Between a small robot's shoulder and its arm sits this link, 10,000 a year. Let x be the arm's axis, with the origin midway along the arm servo. That servo's output disc has its face at x = 21 and M2 nuts on a 16 mm circle; at x = −20.95 a washer face and a 7.8 mm bush offer a second, free-turning support. The same link serves the robot's other shoulder, where the arm servo sits the other way round: disc at x = −21, washer and bush at x = 20.95. The shoulder servo's output disc, also with four M2 nuts on a 16 mm circle, faces the arm axis at z = 24, centred at y = 13.5. The arm servo turns 90° and stays within 16.5 mm of its axis on that side. It weighs 68 g with its flipper and can stall at 1.5 N m; pupils also grab the arm.

Two supports for the arm and one flat face for the shoulder call for a U: two cheeks joined by a web. Moulded ABS gives it in one piece, with a slide for the recesses in each cheek.

At stall each of the four cheek screws carries 1.5 / (4 × 0.008) = 47 N. Their heads sit 1.2 mm deep and leave about 2.2 mm of plastic beneath. The cheeks end in an 11.4 mm radius round the axis. Inside they lean by 0.6° for release, and the screws pull the driven one flat.

The web is 3 mm thick and 25 mm wide, centred 13.5 mm off the arm axis. Its inner face lies 21 mm from that axis, clear of the swinging servo. The shoulder screws go in from inside, and their heads sink into hexagon pockets that can also hold nuts. Flanges 7.5 mm deep and four 1.5 mm gussets stiffen the corners, and a cable window opens each one.

The model, in CadQuery:

```python
"""Shoulder frame."""

from math import acos, atan2, cos, degrees, hypot, radians, sin, tan
import cadquery as cq

DRAFT = 0.6
GRID, M2_HOLE, M2_HEAD_SEAT = 8, 2.2, 3.9
NUT_H = 1.6
NUT_POCKET = 4.15
NUT_SEAT = 3.8
FRAME_T, CENTRE_HOLE = 3, 8
HORN_Z = 21
HORN_D = 22
HORN_HOLES = [(GRID, 0), (0, GRID), (-GRID, 0), (0, -GRID)]  # 4 x M2 on a 16 circle
FRAME_HALF = 12.5
CHEEK_OUT, CHEEK_R, CHEEK_SEAT, FLANGE_H = 24.5, 11.4, 1.2, 7.5
WINDOW_X, WINDOW_HALF, WINDOW_LEAN = 17, 5.15, 10  # a cable window; its inner edge leans, for the halves of the mould to shut on
SHOULDER_REACH = 24
SHOULDER_DROP = 13.5
FRAME_HOLES = [(x, y) for x in (-GRID, 0, GRID) for y in (-GRID, 0, GRID) if x or y]


def symmetric(*corners):
    """An outline from its right half."""
    return [*corners, *((-x, y) for x, y in reversed(corners))]


def across(points):
    """An outline in x and z, drawn out along y past both sides of the frame."""
    return cq.Workplane("XZ", origin=(0, 30, 0)).polyline(points).close().extrude(60)


def block(x0, x1, y0, y1, z0, z1):
    """A block, true to size at z0, drawn out to z1 and narrowing by the draft."""
    return (
        cq.Workplane("XY", origin=((x0 + x1) / 2, (y0 + y1) / 2, z0))
        .rect(abs(x1 - x0), abs(y1 - y0))
        .extrude(z1 - z0, taper=DRAFT)
    )


def nut_pockets(points, z0, z1):
    """Hexagons in ABS, which narrow to their seat at z1: a nut wedges there and waits for its screw."""
    return (
        cq.Workplane("XY", origin=(0, 0, z0))
        .pushPoints(points)
        .polygon(6, NUT_POCKET / cos(radians(30)))
        .extrude(z1 - z0, taper=degrees(atan2((NUT_POCKET - NUT_SEAT) / 2, abs(z1 - z0))))
    )


def tangent(point, side):
    """Where a line from the point touches the round end of a cheek."""
    turn = atan2(point[1], point[0]) + side * acos(CHEEK_R / hypot(*point))
    return CHEEK_R * cos(turn), CHEEK_R * sin(turn)


def cable_window(reach, drop, side):
    inner, outer, sill = side * WINDOW_X, side * (CHEEK_OUT + 1.5), reach - FLANGE_H
    section = across([(inner, reach), (inner + side * FLANGE_H * tan(radians(WINDOW_LEAN)), sill), (outer, sill), (outer, reach)])
    return section.intersect(block(0, outer, drop - WINDOW_HALF, drop + WINDOW_HALF, reach, sill))


def hinge_frame(reach, drop, cheek, corner_r):
    """A U that turns about x: the web lies at z = reach, its middle at y = drop. cheek: the corners of a cheek from right to left."""
    edge, under, lean = reach - FLANGE_H, reach - FRAME_T, tan(radians(DRAFT))
    inside = lambda z: HORN_Z + (HORN_D / 2 - z) * lean  # the cheeks lean by the draft; the horn screws spring one flat with 15 N
    body = (
        cq.Workplane("YZ", origin=(-CHEEK_OUT, 0, 0))
        .moveTo(*tangent(cheek[-1], 1))
        .threePointArc((0, -CHEEK_R), tangent(cheek[0], -1))
        .polyline(cheek, includeCurrent=True)
        .close()
        .extrude(2 * CHEEK_OUT)
    )
    body = body.cut(across(symmetric((inside(-15), -15), (inside(reach + 1), reach + 1))))

    web = (
        cq.Workplane("YZ", origin=(-22, drop, 0))
        .polyline(symmetric((FRAME_HALF - 0.1, edge - 6), (FRAME_HALF, edge), (FRAME_HALF - 0.1, reach)))
        .close()
        .extrude(44)
    )
    arch = (
        across(symmetric((inside(0) + 1, 0), (inside(edge - 4), edge - 4), (HORN_Z - 4, edge)))
        .edges("|Y")
        .edges("not <Z")
        .fillet(corner_r)
    )
    body = body.union(web.cut(arch))
    body = body.intersect(across(symmetric((CHEEK_OUT, -15), (CHEEK_OUT, reach - 6), (CHEEK_OUT - 6, reach))))

    room = across(symmetric((inside(0), 0), (inside(under - 3.5), under - 3.5), (HORN_Z - 3.6, under)))
    body = body.cut(room.intersect(block(-23, 23, drop - 10.8, drop + 10.8, edge - 5, under)))

    for s in (-1, 1):
        gusset = (
            across([(s * 11.5, under + 0.5), (s * 18, under - 3.5), (s * 21.5, under - 13), (s * 21.5, under - 2), (s * 17, under + 0.5)])
            .edges(cq.selectors.NearestToPointSelector((s * 18, 0, under - 3.5)))
            .fillet(9)
        )
        for y in (drop - 5.7, drop + 5.7):
            body = body.union(gusset.intersect(block(-25, 25, y - 0.75, y + 0.75, reach, 0)))
        body = body.cut(cable_window(reach, drop, s))

        outside = cq.Plane(origin=(s * CHEEK_OUT, 0, 0), xDir=(0, 1, 0), normal=(1, 0, 0))
        body = (
            body
            .cut(cq.Workplane(outside).pushPoints(HORN_HOLES).circle(4.8 / 2).extrude(-s * 0.3))
            .cut(cq.Workplane(outside).pushPoints(HORN_HOLES).circle(M2_HEAD_SEAT / 2).extrude(-s * CHEEK_SEAT))
            .cut(cq.Workplane(outside).pushPoints(HORN_HOLES).circle(M2_HOLE / 2).extrude(-s * (CHEEK_OUT - HORN_Z + 0.1)))
            .cut(cq.Workplane(outside).circle(CENTRE_HOLE / 2).extrude(-s * (CHEEK_OUT - HORN_Z + 0.1)))
        )

    holes = [(x, drop + y) for x, y in FRAME_HOLES]
    screws = holes + [(x, drop + y) for x in (-2 * GRID, 2 * GRID) for y in (-GRID, GRID)]
    return (
        body
        .cut(cq.Workplane("XY", origin=(0, drop, under)).circle(CENTRE_HOLE / 2).extrude(FRAME_T))
        .cut(cq.Workplane("XY", origin=(0, 0, under - 0.5)).pushPoints(screws).circle(M2_HOLE / 2).extrude(FRAME_T + 0.5))
        .cut(nut_pockets(holes, under, under + NUT_H))
    )


top, low, edge = SHOULDER_DROP + FRAME_HALF, SHOULDER_DROP - FRAME_HALF, SHOULDER_REACH - FLANGE_H
frame = hinge_frame(
    SHOULDER_REACH,
    SHOULDER_DROP,
    [
        (top - 0.15, 5.8),
        (top, edge),
        (top - 0.1, SHOULDER_REACH),
        (low + 0.1, SHOULDER_REACH),
        (low + 0.1 - 0.1 * 4.5 / FLANGE_H, SHOULDER_REACH - 4.5),
    ],
    0.5,
)
frame = frame.cut(cq.Workplane("YZ", origin=(-CHEEK_OUT, 0, 0)).center(16, 8.5).circle(2 / 2).extrude(2 * CHEEK_OUT))

result = frame
```
